- Spreads the clamping force of a propeller's screws over its wooden hub.
- Beech hub with a flat seat 46 mm across.
- Four M5 cap screws on a 29 mm circle, with heads 8.5 mm across. Each is tightened to about 2 kN.
- The crankshaft's 10 mm centring pilot comes through the hub and stands 5 mm proud of the seat.
- The engine gives 6.5 N·m at most and turns at up to 7,500 rpm, so the part must run true.
- It sits at the very tail of an aircraft, in rain and exhaust.
- One per aircraft, 150 a year.

Without this part each screw head would press on only 33 mm² of beech: 2 kN makes 61 MPa, and the wood crushes. A 44 mm disc has about 1,345 mm² left after its holes, so four screws make 8 kN / 1,345 = 6 MPa. Friction under that clamp drives the propeller with plenty in hand over 6.5 N·m.

At 44 mm it stays inside the hub's 46 mm seat and leaves 4.7 mm of metal outside the screw holes. It is 5 mm thick, stiff enough to carry the load between the heads, and ends flush with the pilot.

Turning from 6061-T6 bar gives two parallel faces and a bore concentric with the rim. The bore is 10.1 mm, so the pilot centres the disc. Four 5.5 mm holes are drilled afterwards. The outer rim has a 1 mm chamfer, as hands turn this propeller. Aluminium keeps the weight at the tail low.

CAD program (CadQuery, mm):

```python
"""Propeller washer."""

import cadquery as cq

CLEAR = {3: 3.4, 4: 4.5, 5: 5.5, 6: 6.6}  # clearance holes
PROP_PILOT, PROP_CIRCLE, PROP_WASHER, WASHER_EDGE = 10, 29, (44, 5), 1

washer = (
    cq.Workplane("XY")
    .circle(PROP_WASHER[0] / 2)
    .extrude(PROP_WASHER[1])
    .faces(">Z")
    .edges()
    .chamfer(WASHER_EDGE)
)
washer = (
    washer.faces(">Z")
    .workplane(origin=(0, 0, PROP_WASHER[1]))
    .hole(PROP_PILOT + 0.1)
    .faces(">Z")
    .workplane(origin=(0, 0, PROP_WASHER[1]))
    .polarArray(PROP_CIRCLE / 2, 45, 360, 4)
    .hole(CLEAR[5])
)

result = washer
```
